Two of these work face to face in a gripper's hard-anodised 31.75 mm bore, with 6.9 bar on either side and a stroke of 31.75 mm each; at 600 grippers that makes 1,200 a year. From the plane where they meet, a 1.3 mm air hole opens at 0 and another, which the seal must not reach, at 40.8 mm, a 9.5 mm rod with an M6 × 0.5 stud has its shoulder at 6.85 mm, and after the full stroke the piston must land on a cap's 16 mm nose at 39.4 mm, ringed by a 22 mm rubber bumper; behind that nose the cap widens to the full bore at 41.5 mm. The rod can push the piston about 0.1 mm sideways.

The piston must seal, land on two stops and never scrape the bore. It is turned from brass C360, which cuts cleanly and does not gall on a steel stud.

Its rim is 31.25 mm, 0.25 mm clear all round. A groove for a 2.5 mm PTFE guide strip lets the strip take the side push. A second groove, 27.45 mm in diameter, squeezes a 2.5 mm O-ring by 14%. After the full stroke this groove ends at 39.85 mm, 0.3 mm short of the outer air hole's edge.

A boss 12 mm wide and 0.75 mm high is the closed stop. Two bosses keep 1.5 mm open between the pistons, so air from the 1.3 mm hole at 0 can spread. On the other side a 24 mm recess, 1.6 mm deep, takes in nose and bumper, and its floor at 7.65 mm is the open stop. The rim then ends 0.5 mm short of the wider part of the cap.

A 9.55 mm pilot centres the rod. The thread for its stud runs right through the piston, so thread locker must seal it as well as hold it. Two 3 mm holes take a pin spanner.

The model, in CadQuery:

```python
"""Piston. The boss is at Z = 0, the rod comes from above."""

import math
import cadquery as cq

LEAD_IN = 0.3  # at the mouth of a fit
MOUTH = 0.2  # at the mouth of a tapped or plain hole
M6_FINE = (6, 0.5, 5.5)
DRILL_POINT = 140
BORE = 31.75  # honed, hard anodised and polished to Ra 0.4
PISTON_D = BORE - 0.5  # only its wear band touches the bore
PISTON_T, PISTON_LAND = 8.5, 0.85
PISTON_BOSS_D, PISTON_BOSS_H = 12, 0.75  # the closed stop; it keeps the middle feed open
PISTON_L = PISTON_BOSS_H + PISTON_T
PISTON_RECESS_D, PISTON_RECESS = 24, 1.6  # takes the cap's nose and bumper
PISTON_HUB_L = PISTON_L - PISTON_RECESS
BAND_GROOVE_D, BAND_GROOVE_W = BORE - 3.1, 2.5  # for a guide strip 2.5 x 1.55
BAND_Z = PISTON_BOSS_H + PISTON_LAND + BAND_GROOVE_W / 2
PISTON_GROOVE_D, PISTON_GROOVE_W = 27.45, 3.15
PISTON_GROOVE_Z = BAND_Z + BAND_GROOVE_W / 2 + PISTON_LAND + PISTON_GROOVE_W / 2
PISTON_PILOT_D, PISTON_PILOT_H = 9.55, 0.8
SPANNER_HOLE_D, SPANNER_HOLE_DEPTH, SPANNER_PITCH = 3, 3, 19  # for a pin spanner


def point_length(d):
    """Length of a drill's point."""
    return d / 2 / math.tan(math.radians(DRILL_POINT / 2))


def groove(d, width, z):
    """A ring that cuts a groove down to that diameter, centred on that height."""
    return cq.Workplane("XY", origin=(0, 0, z)).circle(PISTON_D).circle(d / 2).extrude(width / 2, both=True)


def rim(part, d, z):
    """The round edge of that diameter at that height."""
    return part.edges("%CIRCLE").filter(lambda e: abs(2 * e.radius() - d) < 1e-3 and abs(e.Center().z - z) < 1e-3)


boss = cq.Workplane("XY").circle(PISTON_BOSS_D / 2).extrude(PISTON_BOSS_H).faces("<Z").edges().chamfer(LEAD_IN)
piston = (
    cq.Workplane("XY", origin=(0, 0, PISTON_BOSS_H))
    .circle(PISTON_D / 2)
    .extrude(PISTON_T)
    .edges("%CIRCLE")
    .chamfer(LEAD_IN)
    .union(boss)
    .cut(groove(BAND_GROOVE_D, BAND_GROOVE_W, BAND_Z))
    .cut(groove(PISTON_GROOVE_D, PISTON_GROOVE_W, PISTON_GROOVE_Z))
)

recess = cq.Workplane("XY", origin=(0, 0, PISTON_HUB_L)).circle(PISTON_RECESS_D / 2).extrude(PISTON_RECESS)
piston = piston.cut(recess)
piston = rim(piston, PISTON_RECESS_D, PISTON_L).chamfer(MOUTH)

piston = (
    piston.copyWorkplane(cq.Workplane("XY", origin=(0, 0, PISTON_HUB_L)))
    .pushPoints([(0, 0)])
    .cboreHole(M6_FINE[0], PISTON_PILOT_D, PISTON_PILOT_H)
)
piston = rim(piston, PISTON_PILOT_D, PISTON_HUB_L).chamfer(LEAD_IN)

spanner_hole = (
    cq.Workplane("XZ")
    .polyline([
        (0, 0),
        (SPANNER_HOLE_D / 2, 0),
        (SPANNER_HOLE_D / 2, SPANNER_HOLE_DEPTH),
        (0, SPANNER_HOLE_DEPTH + point_length(SPANNER_HOLE_D)),
    ])
    .close()
    .revolve(360, (0, 0), (0, 1))
)
for side in (1, -1):
    piston = piston.cut(spanner_hole.translate((side * SPANNER_PITCH / 2, 0, PISTON_BOSS_H)))

result = piston
```
